Three rescue parachutes stand on a drone's outer corners, and each needs a seat above one frame tube. Measure along the tube from the corner, and up from the flat joint plate. M4 clamp bolts come through the plate at 32 and 116 mm, 17 mm either side of the tube; they also hold this part, and their heads are 7 mm wide. The parachute is a canister of 80 mm diameter, 175 mm tall and 1.2 kg, with two M3 ears 94 mm apart across the tube. Firing pushes down with up to 520 N. A lift propeller sweeps to 136 mm from the corner, 45 to 55 mm above the plate, and the canister should keep well away from it. Outdoors, 36 a year.

A canister standing upright midway between the bolts, at 74 mm, would pass the propeller with about 22 mm to spare. Leaning it 17° toward the corner gives about 30 mm and throws the canopy away from the disc.

That makes the seat a ramp. One strip of 2.66 mm 5052-H32 lies flat under the first bolts, climbs at 17° from 41 mm, then drops by an upright leg at 102 mm to a second flat under the outer bolts. Three bends do it, in an alloy that takes a 3 mm inside radius.

The strip is 48 mm wide and the ramp 64 mm long. With its ends held, 520 × 64 / 8 over a modulus of 57 mm³ gives 73 MPa; with free ends it would be 147 MPa, still under the yield of 193 MPa. Wings widen the ramp to 110 mm for the ears. Clinch nuts there let the canister be screwed on from above.

The model, in build123d:

```python
"""Parachute bracket. A ramp between two clamps of a side joint; x runs from the joint along the tube."""

import math
from build123d import *

BRACKET_T = 2.66
BEND_R = 3
BOLT_Y, EDGE = 17, 8                # tube axis to a clamp bolt, and a bolt to the end of its plate
JOINT_CLAMPS = (32, 116)
JOINT_EDGE = 24                     # tube axis to the edge of a joint plate
M4_CLEAR = 4.5
CLINCH_D = 4.2
CHUTE_D = 80
CHUTE_LEAN = 17
CHUTE_EAR = CHUTE_D / 2 + 7
CHUTE_AT = sum(JOINT_CLAMPS) / 2
CHUTE_KNEES = (JOINT_CLAMPS[0] + 9, JOINT_CLAMPS[1] - 14)   # where the bracket's ramp starts, and the inner face of its leg
CUT = Mode.SUBTRACT


def polar(r, angle):
    return r * math.cos(math.radians(angle)), r * math.sin(math.radians(angle))


def turned(x, y, angle):
    c, s = polar(1, angle)
    return x * c - y * s, x * s + y * c


def bolt_pairs(stations, angles=(0,)):
    """The bolt holes of clamps at these distances, on arms at these angles."""
    return [turned(x, y, a) for a in angles for x in stations for y in (-BOLT_Y, BOLT_Y)]


def round_bar(d, z0, z1, at=((0, 0),), plane=Plane.XY, mode=Mode.ADD):
    with BuildSketch(plane.offset(min(z0, z1))) as outline:
        with Locations(*at):
            Circle(d / 2)
    extrude(outline.sketch, amount=abs(z1 - z0), mode=mode)


def bore(d, z0, z1, at=((0, 0),), plane=Plane.XY):
    round_bar(d, z0, z1, at, plane, CUT)


def slab(length, width, z0, z1, r=0, at=((0, 0),), mode=Mode.ADD, plane=Plane.XY):
    with BuildSketch(plane.offset(min(z0, z1))) as outline:
        with Locations(*at):
            RectangleRounded(length, width, r) if r else Rectangle(length, width)
    extrude(outline.sketch, amount=abs(z1 - z0), mode=mode)


CHUTE_RISE = math.tan(math.radians(CHUTE_LEAN))
CHUTE_SEAT = Plane((CHUTE_AT, 0, BRACKET_T + (CHUTE_AT - CHUTE_KNEES[0]) * CHUTE_RISE), (1, 0, CHUTE_RISE), (-CHUTE_RISE, 0, 1))
CHUTE_EARS = [(0, -CHUTE_EAR), (0, CHUTE_EAR)]
CHUTE_WING = (40, 2 * CHUTE_EAR + 16)

with BuildPart() as part:
    t, (knee, leg) = BRACKET_T, CHUTE_KNEES
    start, end = JOINT_CLAMPS[0] - EDGE, JOINT_CLAMPS[1] + EDGE
    under = knee + t * math.tan(math.radians(CHUTE_LEAN / 2))
    upper = [(start, t), (knee, t), (leg + t, t + (leg + t - knee) * CHUTE_RISE), (leg + t, t), (end, t)]
    lower = [(start, 0), (under, 0), (leg, (leg - under) * CHUTE_RISE), (leg, 0), (end, 0)]
    with BuildSketch(Plane.XZ) as side:
        Polygon(*lower, *reversed(upper), align=None)
        for corners, r in (((upper[1], lower[2], upper[3]), BEND_R), ((lower[1], upper[2], lower[3]), BEND_R + t)):
            fillet([side.vertices().sort_by_distance(c)[0] for c in corners], r)
    extrude(amount=JOINT_EDGE, both=True)
    slab(*CHUTE_WING, -t, 0, 6, plane=CHUTE_SEAT)
    bore(CLINCH_D, -t, 0, CHUTE_EARS, CHUTE_SEAT)
    bore(M4_CLEAR, 0, t, bolt_pairs(JOINT_CLAMPS))

result = part.part
```
